A buffet base carries a separate glazed display case, which two people lower onto it. This part is the main board of the base's top. Measure from the middle of the rear plane.

- Side frames below: outer faces 610 mm each side, 25 mm thick. Their upper edges have 8 mm holes, 22 mm deep, 103 and 295 mm forward in mid-thickness.
- Front rail below: front face 420 mm forward. Rear rail: 3 to 25 mm forward.
- Edge mouldings, 22 mm high, are glued to the front and both ends.
- Display case: each front post has a 9 mm socket, 23 mm deep, 597.5 mm from the middle and 383 mm forward. These sockets must locate it.
- Load: about 1,400 N, mostly over the side frames, with 200 N at the middle of the front and of the rear.
- Flat from 30 to 65% humidity.
- 400 a year.

A solid board 420 mm deep would swell by about 6 mm over this humidity range and open the mitres of its edge mouldings. Veneered plywood keeps its size, and the mouldings cover the raw edges that would show.

The board is 1,220 × 420 × 22 mm: flush with the side frames, the front rail and the rear plane, and as thick as the mouldings. The display case stands over the side frames, so most of its weight passes straight through. Rails at the front and rear support the middle.

Four 8 mm holes underneath take dowels from the side frames. Two more in the upper face hold the locating dowels. All are 15 mm deep and leave 7 mm of wood, and none lies over another. A 35 mm dowel set 14 mm deep stands 21 mm up, enough to find the 9 mm sockets as the case comes down. The board is cut and bored from sheet.

CAD program (FreeCAD, mm):

```python
"""Top."""

import FreeCAD as App
import Part
from FreeCAD import Vector

WIDTH = 1220
BASE_D, HUTCH_D = 420, 440  # from the back to the face of the doors
BOARD = 22  # floors, top, rails and what stands between the doors
SIDE_T, POST = 25, 70  # side frames
HALF = WIDTH / 2
BASE_SIDE, HUTCH_SIDE = BASE_D - BOARD, HUTCH_D - BOARD
SIDES = (-1, 1)
DOWEL_D = 8
DOWEL_IN = 14
FACE_HOLE = DOWEL_IN + 1
SIDE_DOWELS = (-96, 96)

LOCATORS = [(s * (HALF - SIDE_T / 2), POST / 2 - HUTCH_SIDE) for s in SIDES]

side_holes = [
    Part.makeCylinder(DOWEL_D / 2, FACE_HOLE, Vector(s * (HALF - SIDE_T / 2), y - BASE_SIDE / 2, 0))
    for s in SIDES
    for y in SIDE_DOWELS
]
locator_holes = [
    Part.makeCylinder(DOWEL_D / 2, FACE_HOLE, Vector(x, y, BOARD - FACE_HOLE))
    for x, y in LOCATORS
]

top = Part.makeBox(WIDTH, BASE_D, BOARD, Vector(-HALF, -BASE_D, 0))
top = top.cut(side_holes + locator_holes)

result = top
Part.show(result)
```
